Our coater's bowl is emptied through one drain at its left side, and the exhaust air leaves by the same hole. Left alone, the air rushes past the wafer on that side and spoils the film. We need a cover that evens out the draught but lets liquid through.

Heights are from the flat outer floor, radii from the spindle axis. The bowl's wall is at radius 135, with a 4 mm cove at its foot. The floor is flat from the wall in to radius 120, then climbs evenly to 9 mm at radius 42. A gutter up to 19 mm wide runs round at radius 120 and falls to the drain, a 25 mm hole at radius 118. A removable ring hangs above, its lower edge 15 mm up at radius 105. A 6 mm polypropylene peg will be fixed to your part at radius 127, in line with the drain, to stop it turning.

It is lifted out by hand for the daily solvent rinse. 30 a year.

The cover has to roof the gutter on the drain's side only, so that air near the drain finds only the notches and the narrow gap at the wall, and the rest must travel round to the open half. A flat half ring does that: inner radius 98 mm, outer 134.5 mm, which leaves 0.5 mm to the wall.

It needs no feet. The inner edge lies on the sloping floor about 2.5 mm up and carries the ring level, as the ring's centre of gravity, at radius 75 mm, lies within that edge. The outer edge stands 0.5 mm above the cove, which is about 2 mm high there, and its lower corner clears the curve by 0.2 mm. The inner edge would dam the liquid, and the narrow gap outside would hold up thick resist, so each edge has six half-round notches cut with a 10 mm circle, spread evenly over the half turn. Resist running down the slope or the wall passes through them into the gutter.

Air passes there too, and as drawn the draught isn't even yet. The outer notches open 6 x 39 mm² and the gap outside another 75, together about 310 mm², while the two open ends under the ring have 2 x 112 = 224 mm². So the drain's half still draws more than the open one. The outer notches must be cut with a 7 mm circle instead, which brings their side down to about 195 mm² and still reaches past the cove. Smoke in the bowl, with the exhaust on, must then show how even the draught is.

Polypropylene stands the solvents and lets the peg be welded in, through a 6.2 mm hole at radius 127. Routed from 4 mm sheet, the ring's top is 6.5 mm above the flat floor, well under the ring that hangs at 15 mm.

CAD program (build123d, mm):

```python
"""Drain baffle. Roofs the drain's half of the gutter, so that the exhaust draws more evenly round the wafer; liquid passes the notches.
The origin is on the spindle axis, and the drain lies toward -x. z = 0 is the underside, 2.5 mm above the bowl's flat outer floor."""

from build123d import *

SOCKET_PLAY = 0.2  # of the PP peg in the hole that it is welded into
BOWL_R = 135
DRAIN_X = -118
DRAIN_BAFFLE_R, DRAIN_BAFFLE_T, WEEP_D, WEEPS = (98, BOWL_R - 0.5), 4, 10, 6  # inner and outer radius; notches along each edge
DRAIN_PEG_D = 6
DRAIN_PEG_X = DRAIN_X - 9
ON_BASE = (Align.CENTER, Align.CENTER, Align.MIN)


def holes(points, d, z0, z1):
    with Locations(*[(x, y, z0) for x, y in points]):
        Cylinder(d / 2, z1 - z0, align=ON_BASE, mode=Mode.SUBTRACT)


inner, outer = DRAIN_BAFFLE_R
with BuildPart() as p:
    with BuildSketch():
        Circle(outer)
        Circle(inner, mode=Mode.SUBTRACT)
        split(bisect_by=Plane.YZ, keep=Keep.BOTTOM)
        for r in DRAIN_BAFFLE_R:
            with PolarLocations(r, WEEPS, 90 + 90 / WEEPS, 180):
                Circle(WEEP_D / 2, mode=Mode.SUBTRACT)
    extrude(amount=DRAIN_BAFFLE_T)
    holes([(DRAIN_PEG_X, 0)], DRAIN_PEG_D + SOCKET_PLAY, 0, DRAIN_BAFFLE_T)

result = p.part
```
